This plunger couples the handle of a tube flaring tool to its feed screw and lets go when the flare is done. Zero is the handle's underside, where the screw's flange rests while driving. The plunger slides in a 6 mm pocket, 21 mm deep and 9 mm off the shaft's axis, under a spring 5.4 mm outside, of 0.5 mm wire, 8.5 mm long when fitted.

Below is a drive hole, 5 mm across and 3.8 mm deep, with a ramp that starts 1.5 mm down. The plunger must meet the ramp when the flange has drawn 2 mm away, then retreat fully into the handle. A fixed pin head, 3.5 mm across and centred at +8.5 mm, reaches to 1.9 mm from the plunger's axis; it must limit the drop, and the plunger hooks onto it sideways. If all 8 N·m passed through here, the side load would be 890 N. Make 4,000 a year.

The nose slides up a hard ramp at every release, so the plunger is turned from 16MnCr5, case hardened and ground.

The nose is 4.6 mm across and stands 3.5 mm out. It clears the drive hole's floor by 0.3 mm, and after 2 mm of separation it is 1.5 mm deep, level with the ramp's foot. Its end is rounded by 0.5 mm to start the climb.

The body is 5.8 mm, for a sliding fit. A 3.2 mm neck, from 2.75 to 10.25 mm, takes the pin's head and allows 4 mm of lift, enough to clear the flange. A 4 mm spigot on top centres the spring.

The neck is the weak section. With 890 N near the nose's end, the pocket's reaction at the top bends it to about 780 MPa. Sharp corners would raise that several times over at the surface, so both ends of the neck have a 0.2 mm radius, which still clears the pin's head by 0.1 mm. Even then the lower corner about doubles the stress, to some 1,560 MPa. The hardened surface must carry that, so it needs an overload test. A thicker neck would use up the 0.3 mm gap to the pin.

CAD program (FreeCAD, mm):

```python
"""Plunger. The origin is level with the handle's underside; the spigot on top centres the spring."""

import FreeCAD as App
import Part
from FreeCAD import Vector

BREAK = 0.3
PLUNGER_D, PLUNGER_NOSE_D, PLUNGER_NOSE_R, PLUNGER_NECK_D, SPIGOT_D, SPIGOT_H = 5.8, 4.6, 0.5, 3.2, 4, 1.5
PLUNGER_BITE, PLUNGER_SHOULDER, PLUNGER_LIFT, PLUNGER_TOP = 3.5, 0.5, 4, 12.5
PIN_HEAD_D = 3.5
PIN_Z = 8.5
NECK_HIGH = PIN_Z + PIN_HEAD_D / 2
NECK_LOW = NECK_HIGH - PIN_HEAD_D - PLUNGER_LIFT
NECK_FILLET = 0.2  # at both ends of the neck; ends 0.1 short of the pin's head


def turned(*corners):
    """A solid of revolution about z, from its (radius, height) corners."""
    points = [Vector(x, 0, z) for x, z in corners]
    profile = Part.Face(Part.makePolygon(points + points[:1]))
    return profile.revolve(Vector(0, 0, 0), Vector(0, 0, 1), 360)


def circles(shape, radius):
    """The circular edges of a shape that have the given radius."""
    return [e for e in shape.Edges if isinstance(e.Curve, Part.Circle) and abs(e.Curve.Radius - radius) < 1e-6]


r, nose, neck, spigot = PLUNGER_D / 2, PLUNGER_NOSE_D / 2, PLUNGER_NECK_D / 2, SPIGOT_D / 2
plunger = turned(
    (0, -PLUNGER_BITE), (nose, -PLUNGER_BITE), (nose, PLUNGER_SHOULDER), (r, PLUNGER_SHOULDER), (r, NECK_LOW), (neck, NECK_LOW),
    (neck, NECK_HIGH), (r, NECK_HIGH), (r, PLUNGER_TOP - BREAK), (r - BREAK, PLUNGER_TOP), (spigot, PLUNGER_TOP),
    (spigot, PLUNGER_TOP + SPIGOT_H), (0, PLUNGER_TOP + SPIGOT_H))
nose_edge = min(circles(plunger, nose), key=lambda e: e.Curve.Center.z)
plunger = plunger.makeFillet(PLUNGER_NOSE_R, [nose_edge])
plunger = plunger.makeFillet(NECK_FILLET, circles(plunger, neck))

result = plunger
Part.show(result)
```
